Inside an optical plug, eight light channels must pass between dies on a board and fibres that leave parallel to it. Datum: board top z=0, row of emitters and diodes x=0, centreline y=0; mm.
- Channels: y=±0.625, ±0.875, ±1.125, ±1.375; 850 nm; die tops z=0.15.
- Two driver chips ahead of them: x=-2.78 to -0.38, |y| up to 3, 0.25 high, with fine bond wires. Cover and protect all dies from dust.
- Fibre ferrule: front face x=2.925, axis z=1.9, guide holes Ø0.7 at 4.6 pitch. It must find its place unaided.
- A spring clip presses the ferrule on with 10 N. Its front leg lies at x=-4.575 and has a window 3.4 wide, z=0.95–2.05, to hook on; its back passes over at z=3.95.
- Housing: |y|=4.75, roof z=4.35.
- Dies up to 85 °C.
- 200,000 a year, each aligned once and glued down.

All the optics go into one precision moulding in clear PPSU, which stays stiff at 85 °C. Separate lenses and a mirror would each need aligning.

Between die and fibre, in either direction, light passes a lens above the die, a 45° face at z=1.9 and a second lens before the fibre. The face is the rear wall of an open pocket, and the plastic reflects totally there without a coating. Each lens has a 0.28 mm radius. With an index near 1.64 its focal length is 0.28 / 0.64 = 0.44 mm, so the fibre lenses sit at the bottom of a 0.45 mm recess.

Two pegs, 0.695 mm across and 1.5 mm long, enter the guide holes with 0.005 mm of play. A slide in the mould forms pegs and fibre lenses together, which keeps them true to each other.

Underneath, a 0.6 mm deep room clears chips and wires, and its rim takes the glue. A 3 mm wide catch on the front holds the clip.

The block's sides and the pocket's side walls have 1° of draft: the sides lean in by 0.06 mm over their 3.3 mm, and the pocket widens upwards by 0.03 mm a side. Upright walls would drag along the mould, as the plastic shrinks onto the pocket's core.

CAD program (CadQuery, mm):

```python
"""Lens block, the same way up as in the brief. The brief's x=0 is BEAM_X = 36.575 here, and its z=0 is SEAM = 3.25."""

import cadquery as cq

CARD_T = 1
CARD_Z = 2.25
CORE_DRAFT = 3
PLAY = 0.1
GAP = 0.2
FILLET = 0.35
EDGE = 0.3
LEAN = 0.06  # 1 degree of draft over the block's height
SEAM = CARD_Z + CARD_T
FERRULE_X = 39.5
GUIDE_D = 0.7
PEG_D = 0.695
PEG_L = 1.5
PEG_PITCH = 4.6
FIBRE_PITCH = 0.25
FIBRES = [(k - 6.5) * FIBRE_PITCH for k in (1, 2, 3, 4, 9, 10, 11, 12)]  # places 1 to 4 and 9 to 12 of the ferrule's twelve
LENS_X, LENS_HALF, LENS_H, LENS_WALL, LENS_FOOT, LENS_ROOM = 32, 4, 3.3, 1, 0.8, 0.6
DOME_R, DOME_SAG, AIR_GAP = 0.28, 0.025, 0.45  # focal length 0.44: lasers, diodes and fibres lie at the focus
DIE_X = 35
DIE_SIZE = (2.4, 2.6, 0.25)
ARRAY_SIZE = (0.45, 1, 0.15)
BOND_GAP = 0.15
BEAM_X, BEAM_Z = DIE_X + DIE_SIZE[0] / 2 + BOND_GAP + ARRAY_SIZE[0] / 2, SEAM + 1.9
CATCH_W, CATCH_Z, CATCH_H, CATCH_OUT = 3, 4.2, 1, 0.4

top, pocket = SEAM + LENS_H, SEAM + LENS_ROOM + LENS_WALL


def leaning(low, high):
    """A long prism with drafted sides, from half width low at the block's foot to high at its top."""
    return (
        cq.Workplane("YZ")
        .polyline([(-low, SEAM), (low, SEAM), (high, top), (-high, top)])
        .close()
        .extrude(2 * LENS_X)
    )

# the front leans back, so that the clip bears on the fibres' axis
body = (
    cq.Workplane("XZ")
    .polyline([
        (LENS_X, SEAM),
        (FERRULE_X, SEAM),
        (FERRULE_X, top),
        (LENS_X + EDGE, top),
        (LENS_X, CATCH_Z + CATCH_H),
    ])
    .close()
    .extrude(2 * LENS_HALF, both=True)
    .intersect(leaning(LENS_HALF, LENS_HALF - LEAN))  # the sides lean in
)

# catch for the clip
catch = (
    cq.Workplane("XZ")
    .polyline([
        (LENS_X, CATCH_Z),
        (LENS_X, CATCH_Z + CATCH_H),
        (LENS_X - CATCH_OUT, CATCH_Z + GAP),
        (LENS_X - CATCH_OUT, CATCH_Z),
    ])
    .close()
    .extrude(CATCH_W / 2, both=True)
)

# room for the dies
room = (
    cq.Workplane("XY", origin=((LENS_X + FERRULE_X) / 2, 0, SEAM))
    .placeSketch(
        cq.Sketch()
        .rect(FERRULE_X - LENS_X - 2 * LENS_FOOT, 2 * (LENS_HALF - LENS_FOOT))
        .vertices()
        .fillet(FILLET)
    )
    .extrude(LENS_ROOM, taper=CORE_DRAFT)
    .faces(">Z")
    .edges()
    .fillet(GAP)
)

# pocket whose rear face is the 45 degree mirror
mirror_pocket = (
    cq.Workplane("XZ")
    .polyline([
        (LENS_X + LENS_WALL + EDGE, top),
        (LENS_X + LENS_WALL + EDGE + GAP, pocket),
        (BEAM_X + pocket - BEAM_Z, pocket),
        (BEAM_X + top - BEAM_Z, top),
    ])
    .close()
    .extrude(LENS_HALF, both=True)
    .edges("|Y")
    .edges("<Z")
    .fillet(FILLET)
    .intersect(leaning(LENS_HALF - 1.5 * LENS_WALL - LEAN, LENS_HALF - 1.5 * LENS_WALL))  # widens upwards
)

# air gap ahead of the fibres
ferrule_face = cq.Workplane("YZ", origin=(FERRULE_X, 0, BEAM_Z))
air_gap = ferrule_face.slot2D(PEG_PITCH - 2 * GUIDE_D, GUIDE_D).extrude(-AIR_GAP)

# pegs for the ferrule's guide holes
pegs = (
    ferrule_face.pushPoints([(-PEG_PITCH / 2, 0), (PEG_PITCH / 2, 0)])
    .circle(PEG_D / 2)
    .extrude(PEG_L)
)

# a lens over each emitter or diode, and one before each fibre
sunk = DOME_R - DOME_SAG
domes = (
    cq.Workplane("ZX")
    .pushPoints(
        [(SEAM + LENS_ROOM + sunk, BEAM_X, y) for y in FIBRES]
        + [(BEAM_Z, FERRULE_X - AIR_GAP - sunk, y) for y in FIBRES]
    )
    .sphere(DOME_R, combine=False)
)

result = (
    body.union(catch)
    .cut(room)
    .cut(mirror_pocket)
    .cut(air_gap)
    .union(pegs)
    .faces(">X")
    .edges()
    .chamfer(PLAY)
    .union(domes)
)
```
